Behind the circuit boards of a racing drone, one part must hold the radio receiver and a spark suppressor, and keep pulls on the battery plug off the boards' solder joints. Datum: frame centre on the clamp plate's upper face, y to the rear, z up, in mm.

- Posts: two of 5 diameter at (±12.5, 28.3), standing on the clamp plate.
- Suppressor: 18 x 10 x 5.5, in line with two 4.4 leads at x = ±3.6, z = 7.3, which run rearward. Pull: about 40 N.
- Receiver: 4 x 18 x 11.
- A 10 x 20 capacitor is tied on top.
- Boards end at y = 22.5, and at 24.4 beyond x = ±14.5. From y = 36 a hot transmitter lies below, its cooling fins reaching z = 2.5; they need air.
- Upper deck at z = 22.
- Fitted from above, without screws.
- 5,000 a year.

Holding everything without screws needs a material that grips, so this is a TPU moulding.

Two rings with 4.75 mm bores squeeze the 5 mm posts and stand on the clamp plate. Between them a tray takes the suppressor. Its back wall is 2 mm thick against 1.4 mm elsewhere, because the suppressor bears on it when the plug is pulled: 40 N on about 60 mm² is 0.7 MPa. Two slots in the walls, 0.25 mm narrower than the leads, grip them as well. The pull ends in the posts.

The tray's walls end at z = 10.5, so the capacitor on top reaches 20.5 and leaves room for its tie under the deck.

The receiver stands on edge in a bay at one side, over the transmitter. The bay's floor is raised to z = 7, 4.5 mm above the fins, so air still passes. All pockets open upward and the walls are drafted, so the mould needs no slide.

CAD program (CadQuery, mm):

```python
"""Receiver holder."""

import math
import cadquery as cq

PLATE_T = 2.5
ARM_T = 5
SHORT_STANDOFF = 22
STANDOFF_D = 5
Z_BOTTOM = 6
Z_ARM = Z_BOTTOM + PLATE_T
Z_CLAMP = Z_ARM + ARM_T
Z_DECK = Z_CLAMP + PLATE_T
Z_TOP = Z_DECK + SHORT_STANDOFF
PRESS_NUT_H = 1.5
EDGE_BREAK = 0.3
DRAFT = 1
SQUEEZE = 0.25  # of a TPU grip, across
POST_X = 12.5
POST_Y = 28.3
GRIP_D = STANDOFF_D - SQUEEZE
BOARD_T = 1.6
GROMMET_SHORT = 2
Z_GROMMET = Z_DECK + PRESS_NUT_H
Z_ESC = Z_GROMMET + GROMMET_SHORT
BATTERY_PAD = (3.6, 19.4)
Z_TRAY, TRAY_T, TRAY_RING_D, TRAY_WALL, TRAY_BACK_WALL = 18.8, 1.2, 7.2, 1.4, 2
Z_BAY, Z_TRAY_TOP = Z_TRAY + TRAY_T, 26.5
SUPPRESSOR, SUPPRESSOR_Y = (18, 10, 5.5), 30.6
TRAY_X = (SUPPRESSOR[0] - SQUEEZE) / 2 + TRAY_WALL
TRAY_FRONT, TRAY_BACK = SUPPRESSOR_Y - SUPPRESSOR[1] / 2 - TRAY_WALL, SUPPRESSOR_Y + SUPPRESSOR[1] / 2 + TRAY_BACK_WALL
RECEIVER, RECEIVER_X, RECEIVER_Y = (4, 18, 11), -10.9, 47.5
Z_SHELF, Z_SHELF_TOP = 23, 33  # the receiver's bay, 4.5 above the outermost fins
Z_RECEIVER = Z_SHELF + TRAY_T
TRAY_SOLE = [(10, Z_TRAY), (TRAY_BACK, Z_TRAY), (TRAY_BACK + Z_SHELF - Z_TRAY, Z_SHELF), (90, Z_SHELF)]  # y, z
LEAD_D = 4.4
Z_LEAD = Z_ESC + BOARD_T + LEAD_D / 2


def tan(degrees):
    return math.tan(math.radians(degrees))


def pair(x, y):
    return [(x, y), (-x, y)]


def drafted(x, half_width, front, back, front_radius, back_radius, height, angle=DRAFT):
    """A block with rounded corners, standing at Z_TRAY, its walls leaning in."""

    def level(rise):
        inset = rise * tan(angle)
        return (
            cq.Sketch()
            .rect(2 * (half_width - inset), back - front - 2 * inset)
            .vertices("<Y")
            .fillet(front_radius - inset)
            .reset()
            .vertices(">Y")
            .fillet(back_radius - inset)
            .reset()
            .moved(cq.Location(cq.Vector(0, 0, rise)))
        )

    return (
        cq.Workplane("XY", origin=(x, (front + back) / 2, Z_TRAY))
        .placeSketch(level(0), level(height))
        .loft(ruled=True)
    )


def make_receiver_holder():
    """Stands on the clamp plate and grips two standoffs, ahead of the transmitter's fins. The spark suppressor bears on its back wall, whose slots
    grip the battery leads, so their pull ends in the frame. A raised side bay takes the receiver. Drawn at its place in the frame, whose z = 0 lies 16 below the clamp plate's upper face."""
    ring, lean, height = TRAY_RING_D / 2, tan(DRAFT / 2), Z_TRAY_TOP - Z_TRAY
    bay, start, end = (RECEIVER[0] - SQUEEZE) / 2, TRAY_BACK - TRAY_BACK_WALL, RECEIVER_Y + RECEIVER[1] / 2
    slot, bed = (LEAD_D - SQUEEZE) / 2, Z_LEAD - LEAD_D / 2

    # the receiver's bay
    side_profile = (
        cq.Workplane("YZ")
        .polyline([*TRAY_SOLE, (90, Z_SHELF_TOP), (TRAY_BACK + 2, Z_SHELF_TOP), (TRAY_BACK + 0.5, Z_TRAY_TOP), (10, Z_TRAY_TOP)])
        .close()
        .extrude(25, both=True)
    )
    room_profile = (
        cq.Workplane("YZ")
        .polyline([*((y - TRAY_T * tan(22.5), z + TRAY_T) for y, z in TRAY_SOLE), (90, Z_TOP), (10, Z_TOP)])
        .close()
        .extrude(25, both=True)
    )
    room = (
        cq.Workplane("XY", origin=(RECEIVER_X, end, Z_BAY))
        .rect(2 * (bay - (Z_RECEIVER - Z_BAY) * lean), 2 * (end - TRAY_BACK))
        .extrude(Z_SHELF_TOP - Z_TRAY, taper=-DRAFT / 2)
        .intersect(room_profile)
    )
    tray = (
        drafted(RECEIVER_X, bay + TRAY_WALL, start, end + 1, 0.5, 0.5, Z_SHELF_TOP - Z_TRAY, DRAFT / 2)
        .intersect(side_profile)
        .cut(room)
    )

    # the suppressor's tray
    tray = tray.union(drafted(0, TRAY_X, TRAY_FRONT, TRAY_BACK, 1, 0.5, height, DRAFT / 2))

    # the rings that grip the standoffs
    post = (
        cq.Workplane("XZ")
        .polyline([
            (0, Z_DECK),
            (ring - (Z_TRAY - Z_DECK) * tan(DRAFT), Z_DECK),
            (ring, Z_TRAY),
            (ring - height * lean, Z_TRAY_TOP),
            (0, Z_TRAY_TOP),
        ])
        .close()
        .revolve(360, (0, 0, 0), (0, 1, 0))
    )
    bore = (
        cq.Workplane("XZ")
        .polyline([
            (0, Z_DECK),
            (STANDOFF_D / 2, Z_DECK),
            (GRIP_D / 2, Z_DECK + EDGE_BREAK),
            (GRIP_D / 2, Z_TOP),
            (0, Z_TOP),
        ])
        .close()
        .revolve(360, (0, 0, 0), (0, 1, 0))
    )
    for x, y in pair(POST_X, POST_Y):
        tray = tray.union(post.translate((x, y, 0)))
    for x, y in pair(POST_X, POST_Y):
        tray = tray.cut(bore.translate((x, y, 0)))

    # the suppressor's pocket
    tray = tray.cut(
        cq.Workplane("XY", origin=(0, SUPPRESSOR_Y, Z_BAY))
        .rect(SUPPRESSOR[0] - SQUEEZE, SUPPRESSOR[1])
        .extrude(height, taper=-DRAFT / 2)
    )

    # the slots for the battery leads
    wide = slot + (Z_TRAY_TOP - bed) * lean
    lead = (
        cq.Sketch()
        .polygon([(-slot, bed), (slot, bed), (wide, Z_TRAY_TOP), (-wide, Z_TRAY_TOP), (-slot, bed)])
        .vertices("<Y")
        .fillet(2)
        .reset()
    )
    for x in (BATTERY_PAD[0], -BATTERY_PAD[0]):
        tray = tray.cut(cq.Workplane("XZ", origin=(x, 0, 0)).placeSketch(lead).extrude(40, both=True))
    return tray


result = make_receiver_holder()
```
